- A glowing frame round three sides of a silver panel on a robot's waist, seen from across a hall.
- Datum: centreline and floor.
- Silver panel: half width 65, top at z 405, corners nearly square; it stands 0.2 mm above the waist's skin.
- Waist shell: a recess 1.5 mm deep surrounds the panel, 73.2 mm from the centreline and up to z 413.2, its upper corners rounded to 6.65 mm. The shell ends below at z 362.4.
- Skin in plan: a superellipse of exponent 2.5, half width and depth 157 and 121 at z 362, 151 and 115 at z 395, 147 and 112 at z 440.
- LEDs inside the waist shine through 4 mm slots in the recess's floor: two along the top, 6 mm apart, and one up each side, which ends 9 mm from the top ones.
- Wiped with a damp cloth; touched now and then.
- 1,000 a year.

Light comes through separate slots but should look like one line, so the part is moulded in cyan polycarbonate that diffuses it. It is one arch, because joints at the corners would show as dark marks.

It lies on the recess's floor and spreads light sideways by only about its own 2 mm. With the shell's slots as they are, it won't look like one line: of the 9 mm between slots at each corner 5 mm stay darker, and of the 6 mm at the middle of the top 2 mm. So the shell's designer is asked to lengthen the slots, before the band is made, until 2 mm are left between them, which the light from both sides covers: the top ones from 1 to 71 mm off the centreline, the side ones up to z 405. The band covers the longer slots too, and keeps about 1 mm to glue on outside them at its rounded corners.

Between the silver panel and the recess's wall there are 8.2 mm. The band is 7.8 mm wide, which leaves 0.2 mm on each side for moulding tolerance.

It is 2 mm thick. On 0.1 mm of adhesive in a 1.5 mm recess, it stands 0.6 mm above the skin and 0.4 mm above the silver panel, so that its edge catches the eye from the side too. Front and back follow the waist's curve, so the thickness stays even.

The gate is on the top edge, in the 1.4 mm below the skin, which the recess hides. Its stub is trimmed to less than the 0.2 mm gap there.

CAD program (build123d, mm):

```python
"""Waist light."""

import functools
import math
from bisect import bisect
from itertools import accumulate
from build123d import *

WAIST_ROWS = ((330, 166, 129, 129, 2.5), (362, 157, 121, 121, 2.5), (395, 151, 115, 115, 2.5), (440, 147, 112, 112, 2.5), (500, 150, 114, 114, 2.5), (565, 157, 119, 119, 2.6),
    (630, 166, 125, 125, 2.6),
              (695, 175, 130, 130, 2.7), (740, 181, 133, 133, 2.8))
TORSO_LEAN = 0.02  # draft of the torso halves at their seam
REBATE = 1.5
INLAY = 2
BOND = 0.1
SEAM = 0.4
DOME_TOP = 345
BAND_TOP = 362
TRIM_Z = 693
INSERT_HALF, INSERT_TOP, GLOW_W = 65, 405, 8
FAR = 300


def block(x0, x1, y0, y1, z0, z1):
    return Solid.make_box(x1 - x0, y1 - y0, z1 - z0, Plane((x0, y0, z0)))


def rounded(*points):
    """The face inside corners (x, y) or (x, y, radius)."""
    ends, edges = [], []
    for before, here, after in zip(points[-1:] + points, points, points[1:] + points[:1]):
        corner = Vector(here[:2])
        if len(here) < 3:
            ends.append((corner, corner))
            continue
        back, on = (Vector(before[:2]) - corner).normalized(), (Vector(after[:2]) - corner).normalized()
        half = math.radians(back.get_angle(on)) / 2
        reach = here[2] / math.tan(half)
        ends.append((corner + back * reach, corner + on * reach))
        edges.append(Edge.make_three_point_arc(ends[-1][0], corner + (back + on).normalized() * here[2] * (1 / math.sin(half) - 1), ends[-1][1]))
    edges += [Edge.make_line(a[1], b[0]) for a, b in zip(ends, ends[1:] + ends[:1]) if (a[1] - b[0]).length > 1e-6]
    face = Face(Wire(edges))
    return face if face.normal_at().Z > 0 else -face


def symmetric(*half):
    """The face whose right half has these corners."""
    return rounded(*half, *[(-p[0], *p[1:]) for p in reversed(half)])


def prism(face, plane=Plane.XZ, start=0, end=FAR):
    """The face laid on the plane and drawn along its normal; by default from the middle of the robot forward."""
    return Solid.extrude(plane.offset(start) * face, plane.z_dir * (end - start))


def layer(low, high):
    return block(-FAR, FAR, -FAR, FAR, low, high)


def bow(half, depth, full, z=0.0, lean=0.0, spans=16):
    """Half of a superellipse, from +x to -x through y = depth."""
    turns = [k * math.pi / 400 for k in range(401)]
    rise = [abs(math.sin(t)) ** (2 / full) if 0 < k < 400 else 0 for k, t in enumerate(turns)]
    slant = lean * abs(depth)
    fine = [Vector((half - slant * r) * math.copysign(abs(math.cos(t)) ** (2 / full), math.cos(t)), depth * r, z) for t, r in zip(turns, rise)]
    run = [0, *accumulate((b - a).length for a, b in zip(fine, fine[1:]))]
    spots = [(bisect(run, s := run[-1] * k / spans) - 1, s) for k in range(1, spans)]
    points = [fine[0], *(fine[i] + (fine[i + 1] - fine[i]) * ((s - run[i]) / (run[i + 1] - run[i])) for i, s in spots), fine[-1]]
    ways = [Vector(-slant, way * depth, 0).normalized() * (run[-1] / spans) for way in (1, -1)]
    return Edge.make_spline(points, ways, parameters=list(range(spans + 1)), scale=False)


@functools.cache
def hull(rows, inset=0.0, lean=0.0):
    """The smooth body through the rows, or the one that lies inset under its surface."""
    sections = []
    for k, row in enumerate(rows):
        low, high = rows[max(k - 1, 0)], rows[min(k + 1, len(rows) - 1)]
        slopes = [(high[i] - low[i]) / (high[0] - low[0]) for i in (1, 2, 3)]
        shift = inset * slopes[0] / math.hypot(1, slopes[0])
        half, front, back = (size + slope * shift - inset * math.hypot(1, slope) for size, slope in zip(row[1:4], slopes))
        sections.append(Wire([bow(half, depth, row[4], row[0] + shift, lean) for depth in (-front, back)]))
    return Solid.make_loft(sections)


waist = functools.partial(hull, WAIST_ROWS, lean=TORSO_LEAN)


def inlay(body, region, inset=0.0, thickness=INLAY):
    """The patch of skin that is bonded into a rebate."""
    under = inset + REBATE - BOND
    return (body(under - thickness) & region) - body(under)


WAIST_FOOT = BAND_TOP + SEAM


def insert_outline(grow=0):
    return symmetric((INSERT_HALF + grow, DOME_TOP), (INSERT_HALF + grow, INSERT_TOP + grow, 0.5 + max(grow, 0) * 0.75))


with BuildPart() as part:
    add(inlay(waist, (prism(insert_outline(GLOW_W)) - prism(insert_outline(0.2))) & layer(WAIST_FOOT, TRIM_Z)))

result = part.part
```
